Please design the pole that a padded chest carriage slides on in a traction chair. Each chair has two, so 240 a year.

It leans 15° back from a horizontal plate; measure everything along its axis from that plate's top face. A second plate, with a 42.8 mm hole, is fixed to it from 140 to 146. The carriage's bearings have a 43.5 mm bore. A tie plate with a 43.2 mm hole sits from 740 to 750, and the pole must stand out above it.

A 10 mm pin, put in crosswise from either side, holds the carriage at nine heights: the first at 486, the rest 30 apart. The carriage hangs 1,900 N on the pin, 25.5 mm from the pole's axis. The patient also bends each pole fore and aft with up to 310 N m. Expect daily disinfectant.

Standard 42.4 mm stainless 304 tube fits both plates and leaves the bearings 1.1 mm of play. With a 4.5 mm wall its section modulus is 4,600 mm³, so 310 N m gives 67 MPa.

The pin's load hangs beside the pole, so the near wall takes more than the whole of it. The holes' 1 mm chamfers leave 3.5 mm of each wall under the pin, with its middle 18.45 mm from the axis: 1,900 x (25.5 + 18.45) / 36.9 = 2.3 kN. Over 10 by 3.5 mm that is 65 MPa of bearing, which the wall stands easily.

The nine holes, from 486 to 726, go straight across. Their centres then lie on the neutral line of the fore-and-aft bending, where they cost the least strength. They are 10.1 mm, and chamfered 1 mm at both mouths because the pin may come from either side. A chamfer of 0.5 mm would run out at the front and rear of each mouth, where the round tube lies 0.6 mm lower, and leave the edge sharp there. At 1 mm it still takes 0.3 mm off the edge there.

The tube is sawn 760 mm long, which leaves 10 mm above the tie plate, and its foot is mitred 15° to stand flat for welding.

The part in OpenSCAD (millimetres):

```openscad
// Pole.

$fn = 96;
eps = 0.01;

MAST_D = 42.4;
MAST_WALL = 4.5;
PLATE_T = 6;
RECLINE = 15;
// along the pole's axis, from the horizontal plate's top face
STUB_LENGTH = 140;
POLE_LENGTH = 760;
TIER_PITCH = 153;
TIER_FEET = [for (t = [0:2]) STUB_LENGTH + PLATE_T + t * TIER_PITCH];
WRAP_STEP = 30;
WRAP_SETTINGS = 9;
YOKE_T = 10;
LOCK_Z = 24;
LOCK_HOLE = 10.1;
LOCK_LEAD_IN = 1;  // the chamfer at a lock hole's mouth, from the tube's crest; 0.3 of it is left at front and rear, where the round tube lies lower

LOCK_HEIGHTS = [for (k = [0:WRAP_SETTINGS - 1]) TIER_FEET[2] + YOKE_T + LOCK_Z + k * WRAP_STEP];

// A hole across the whole tube, along y, with a lead-in at both mouths.
module lock_bore() {
    r = LOCK_HOLE / 2;
    mouth_r = r + LOCK_LEAD_IN + eps;
    crest = MAST_D / 2;

    rotate([90, 0, 0])
        rotate_extrude()
            polygon([
                [0, -crest - eps],
                [mouth_r, -crest - eps],
                [r, -crest + LOCK_LEAD_IN],
                [r, crest - LOCK_LEAD_IN],
                [mouth_r, crest + eps],
                [0, crest + eps]
            ]);
}

// Everything below the reclined foot plane.
module mitre_cutter() {
    rotate([0, RECLINE, 0])
        translate([-MAST_D, -MAST_D, -2 * MAST_D])
            cube(2 * MAST_D);
}

module pole() {
    difference() {
        translate([0, 0, -MAST_D])
            linear_extrude(POLE_LENGTH + MAST_D)
                difference() {
                    circle(d = MAST_D);
                    circle(d = MAST_D - 2 * MAST_WALL);
                }

        mitre_cutter();

        for (z = LOCK_HEIGHTS)
            translate([0, 0, z])
                lock_bore();
    }
}

pole();
```
